On one jaw of a hydraulic log grapple, a single plate has to connect the jaw's cross tube with three pins. Positions are from the jaw's pivot, x outward and y up:

- cross tube, 38 mm diameter, at (67, 21), welded to the plate;
- pivot pin, 25 mm, at (0, 0);
- cylinder pin, 25 mm, at (-29, 51), loaded with 17 kN;
- timing link's pin, 25 mm, at (19, -51), loaded with 22 kN when the other jaw is blocked.

Along the pins, the cylinder's spacer and the link's boss leave 9 mm between them for this plate, including play. The jaw works in mud and takes shocks. All three pin bores must line up with those of neighbouring plates on the same tube. Yearly need: 500.

With only 9 mm of room, the plate is 8 mm thick, and its strength has to come from the steel: 450 HB wear plate, laser-cut. At 500 a year a punching tool would not pay.

Of the three pins, the link pin has the least steel round it. It presses on its bore with 22,000 / (25 × 8) = 110 MPa. A 21 mm outer radius leaves 8.5 mm of steel round the bore, so the two sides carry 22,000 / (2 × 8.5 × 8) = 162 MPa. The cylinder pin gets a 24 mm radius and the tube 27 mm.

A straight edge joins the two outer pins and leaves about 14 mm beside the pivot bore. That bore is pressed hardest: with the other jaw blocked, cylinder and link push the plate the same way from opposite sides of the pivot, so its pin takes up to 17 + 22 = 39 kN. That gives 39,000 / (25 × 8) = 195 MPa, far below the steel's yield point of some 1,100 MPa. A hollow of 40 mm radius joins link pin and tube. The tube's hole is 38.4 mm, so the tube slides in before welding. The pin bores are reamed after welding, in line with their neighbours. The program shows them finished at 25 mm; the laser cuts them to 24 mm, to leave the reamer its stock.

The part in build123d (millimetres):

```python
"""Crank ear."""

from math import acos, atan2, cos, degrees, dist, radians, sin
from build123d import *

PIN_BORE = 25
PLATE_T = 8
TUBE_AT = (67, 21)
TUBE_D = 38
TUBE_HOLE = TUBE_D + 0.4
LEVER_AT = (-29, 51)  # cylinder pin
LUG_AT = (19, -51)  # link pin of the inner jaw
EAR_TUBE_R, EAR_PIN_R = 27, 24
LUG_R = 21  # round the link pin
LUG_WAIST = (83, -47, -40)


def polar(radius, angle):
    return radius * cos(radians(angle)), radius * sin(radians(angle))


def tangent_points(a, b):
    """Where a belt that runs anticlockwise leaves circle a and meets circle b, each (x, y, radius)."""
    normal = degrees(atan2(b[1] - a[1], b[0] - a[0]) - acos((a[2] - b[2]) / dist(a[:2], b[:2])))
    return [(x + polar(r, normal)[0], y + polar(r, normal)[1]) for x, y, r in (a, b)]


def belted(*circles):
    """The area inside a belt round circles (x, y, radius), listed anticlockwise; radius 0 is a corner, and a negative one a hollow."""
    runs = [tangent_points(a, b) for a, b in zip(circles, circles[1:] + circles[:1])]
    with BuildSketch() as area:
        with BuildLine():
            for before, run, circle in zip(runs[-1:] + runs, runs, circles):
                if circle[2]:
                    TangentArc(before[1], run[0], tangent=Vector(before[1]) - Vector(before[0]))
                Line(*run)
        make_face()
    return area.sketch


def ear(*outline):
    """A plate on the cross tube, round pins and hollows (x, y, radius)."""
    with BuildPart() as plate:
        extrude(belted((*TUBE_AT, EAR_TUBE_R), *outline), PLATE_T / 2, both=True)
        with Locations(TUBE_AT):
            Hole(TUBE_HOLE / 2)
        with Locations(*[(x, y) for x, y, radius in outline if radius > 0]):
            Hole(PIN_BORE / 2)
    return plate.part


with BuildPart() as crank:
    add(ear((*LEVER_AT, EAR_PIN_R), (*LUG_AT, LUG_R), LUG_WAIST))
    Hole(PIN_BORE / 2)

result = crank.part
```
